Job: turn a robot wrist's bend drive through 90°, while a second shaft runs through its middle. Positions are from the point where the gear axes cross.

- Mate: 18 teeth, module 4, ratio 1:1.
- Supports: two angular-contact bearings, 40 x 68 x 15, matched for light preload, at 46–61 and 100–115, with a spacer between their inner rings and a 0.5 mm shim ahead of the first. A nut, M40 x 1.5 and 12 wide, follows at 115.
- Drive: a tube with an internal spline, module 1, 36 teeth, reaches from behind to 131.5 and must go no further forward.
- Inner shaft: 17 mm. Its bearings are 30 mm outside at 29–47 and 26 mm at 160–165; a seal of 25 mm lies at 48–51.
- Peak 57.5 N m, 1,620 rpm, greased teeth.
- Annual need: 400.

Gear, bearing journal and spline are one piece, so no joint takes up room round the inner shaft. It is turned from 16MnCr5 bar, the bevel teeth milled and the spline hobbed.

- A 50 mm collar behind the teeth backs the shim. The journal is ground to 40.002 mm, barely a press, so that it adds next to nothing to the preload ground into the matched bearings. The nut only clamps their inner rings against the spacer.
- The thread ends at 131. The step down from there stops the drive tube.
- The spline runs from 143 to 165, behind a neck of 33.2 mm in which the hob runs out. A taper leads the tube on.
- Inside, stepped seats take the two bearings and the seal; between them a 22 mm bore clears the shaft by 2.5 mm.

The neck sees only 10 MPa of shear at 57.5 N m. The case is 0.5 mm deep and stops at 112, so thread and spline stay tough.

The part in CadQuery (millimetres):

```python
"""Bend input bevel."""

import math
import cadquery as cq

EDGE = 0.5
SNUG = 0.02
BEVEL_THINNED = 0.03
PRESSURE_ANGLE = 20
SOCKET_PLAY = 0.06
SHIM = 0.5  # DIN 988, behind every mitre gear; each pack is picked in steps of 0.05 to set its mesh

# mitre gear; faces measured from the apex
BEVEL_MODULE, BEVEL_COUNT, BEVEL_FRONT, BEVEL_BACK = 4, 18, 28, 42
BEVEL_RADIUS = BEVEL_MODULE * BEVEL_COUNT / 2

STUB_MODULE, STUB_COUNT, STUB_START, STUB_END = 1, 36, 143, 165
STUB_TIP = STUB_MODULE * (STUB_COUNT + 2)
STUB_RELIEF = STUB_MODULE * (STUB_COUNT - 2.5) - 0.3  # the neck behind a spline, in which the hob runs out

CARTRIDGE_BORE, CARTRIDGE_WIDTH = 40, 15  # angular contact bearing 7008, matched for light preload
CORE_OUTSIDE, CORE_WIDTH = 30, 18  # needle roller and angular contact ball bearing NKIA 5903, separable: each ring is pressed home by itself
TAIL_OUTSIDE, TAIL_WIDTH = 26, 5  # sealed ball bearing 6803 C3, greased for life: it lies on the dry side of the core seal
SEAL_OUTSIDE = 25  # NBR rubber lip seal G

# The interference of the one ring that turns against its load (k5, M6). The other slides into an H7 bore or onto an h6 shaft, between shoulders.
# A matched pair keeps its preload only on a js4 shaft, where its nut holds it.
JOURNAL = CARTRIDGE_BORE + SNUG / 10
POCKET = CORE_OUTSIDE - SNUG / 2

CARTRIDGE_ROWS = (46, 100)
CORE_ROW = 29
TAIL_ROW = 160
NUT_SEAT, NUT_THREAD = CARTRIDGE_ROWS[1] + CARTRIDGE_WIDTH, (40, 1.5, 117.5, 131)  # diameter, pitch, start, end
CORE_END, TAIL_END = CORE_ROW + CORE_WIDTH, TAIL_ROW + TAIL_WIDTH


def polar(radius, angle):
    return radius * math.cos(math.radians(angle)), radius * math.sin(math.radians(angle))


def steps(start, *lands, bore=False):
    """The contour of a shaft or bore from lands (diameter, end), with each outer edge chamfered."""
    way, points = -1 if bore else 1, []
    for k, (d, end) in enumerate(lands):
        before, after = (min(EDGE, way * (d - lands[n][0]) / 4) if 0 <= n < len(lands) else EDGE for n in (k - 1, k + 1))
        points += [(d - 2 * way * before, start), (d, start + before)] if before > 0 else [(d, start)]
        points += [(d, end - after), (d - 2 * way * after, end)] if after > 0 else [(d, end)]
        start = end
    return points


def tapered(contour, d, length):
    """A contour whose far end runs to that diameter, as a lead-in."""
    (land, _), (_, end) = contour[-2:]
    return [*contour[:-2], (land, end - length), (d, end)]


def bevel_head():
    """The contour of a mitre gear's blank: tip cone, land and back cone."""
    lift = 0.8 * BEVEL_MODULE * math.sqrt(0.5)
    d, z = 2 * (BEVEL_RADIUS + lift), BEVEL_RADIUS - lift
    return [(d * BEVEL_FRONT / z, BEVEL_FRONT), (d - 0.8, z * (d - 0.8) / d), (d - 0.8, z + 0.4), (d - 2 * (BEVEL_BACK - z), BEVEL_BACK)]


def half_tooth(module, count, radius, backlash):
    """Half the angle that an involute tooth spans at that radius."""
    pitch_radius, pressure = module * count / 2, math.radians(PRESSURE_ANGLE)
    roll = math.acos(min(1, pitch_radius * math.cos(pressure) / radius))
    return math.degrees((math.pi * module / 2 - backlash) / (2 * pitch_radius) + math.tan(pressure) - pressure - math.tan(roll) + roll)


def flanks():
    """Three points on each flank of the spline."""
    radii = [STUB_MODULE * (STUB_COUNT / 2 + height) for height in (-1.25, 0, 1.02)]
    angles = [half_tooth(STUB_MODULE, STUB_COUNT, radius, SOCKET_PLAY) for radius in radii]
    return [[polar(radius, 360 * k / STUB_COUNT + side * angle) for radius, angle in zip(radii, angles)][::-side] for k in range(STUB_COUNT) for side in (-1, 1)]


def hobbed():
    """What the hob takes away around the spline."""
    first, *others = flanks()
    gaps = cq.Workplane("XY", origin=(0, 0, STUB_START)).circle(STUB_TIP / 2 + 1)
    gaps = gaps.moveTo(*first[0]).threePointArc(first[1], first[2])
    for start, middle, end in others:
        gaps = gaps.lineTo(*start).threePointArc(middle, end)
    return gaps.close().extrude(STUB_END - STUB_START)


def bevel_flank(side):
    """One flank of the tooth gap on +x, as an arc on the back cone's tangent plane, measured from the pitch point."""
    count = BEVEL_COUNT * math.sqrt(2)
    distance, points = BEVEL_MODULE * count / 2, []
    for height in (-1, 0, 1):
        radius = distance + height * BEVEL_MODULE
        up, across = polar(radius, 180 / count - half_tooth(BEVEL_MODULE, count, radius, BEVEL_THINNED))
        points.append((up - distance, side * across))
    return points


def bevel_teeth():
    """The gaps between the mitre gear's teeth, each tapering toward the apex."""
    sections = []
    for size in (0.6, 1.1):
        left, right = ([(x * size, y * size) for x, y in bevel_flank(side)] for side in (1, -1))
        tangent = cq.Plane(origin=(BEVEL_RADIUS * size, 0, BEVEL_RADIUS * size), xDir=(1, 0, -1), normal=(1, 0, 1))
        sections.append(
            cq.Workplane(tangent)
            .moveTo(*left[0])
            .threePointArc(left[1], left[2])
            .lineTo(*right[2])
            .threePointArc(right[1], right[0])
            .close()
            .val()
        )
    gap = cq.Solid.makeLoft(sections, True)
    return cq.Compound.makeCompound([gap.moved(cq.Location((0, 0, 0), (0, 0, 1), 360 * k / BEVEL_COUNT)) for k in range(BEVEL_COUNT)])


# contours of (diameter, z), z rising
shaft = steps(
    BEVEL_BACK,
    (50, CARTRIDGE_ROWS[0] - SHIM),
    (JOURNAL, NUT_SEAT - 1.5),
    (37.7, NUT_THREAD[2]),
    (NUT_THREAD[0], NUT_THREAD[3]),  # the shoulder at the thread's end stops the bend tube toward the front
    (STUB_RELIEF, STUB_START),
    (STUB_TIP, STUB_END),
)
outside = tapered(bevel_head() + [(50, BEVEL_BACK)] + shaft[2:], 33, 3)
inside = steps(BEVEL_FRONT, (POCKET, CORE_END), (SEAL_OUTSIDE, CORE_END + 4), (22, TAIL_ROW), (TAIL_OUTSIDE, TAIL_END), bore=True)

result = (
    cq.Workplane("XZ")
    .polyline([(d / 2, z) for d, z in outside + inside[::-1]])
    .close()
    .revolve(360, (0, 0, 0), (0, 1, 0))
    .cut(bevel_teeth())
    .cut(hobbed())
)
```
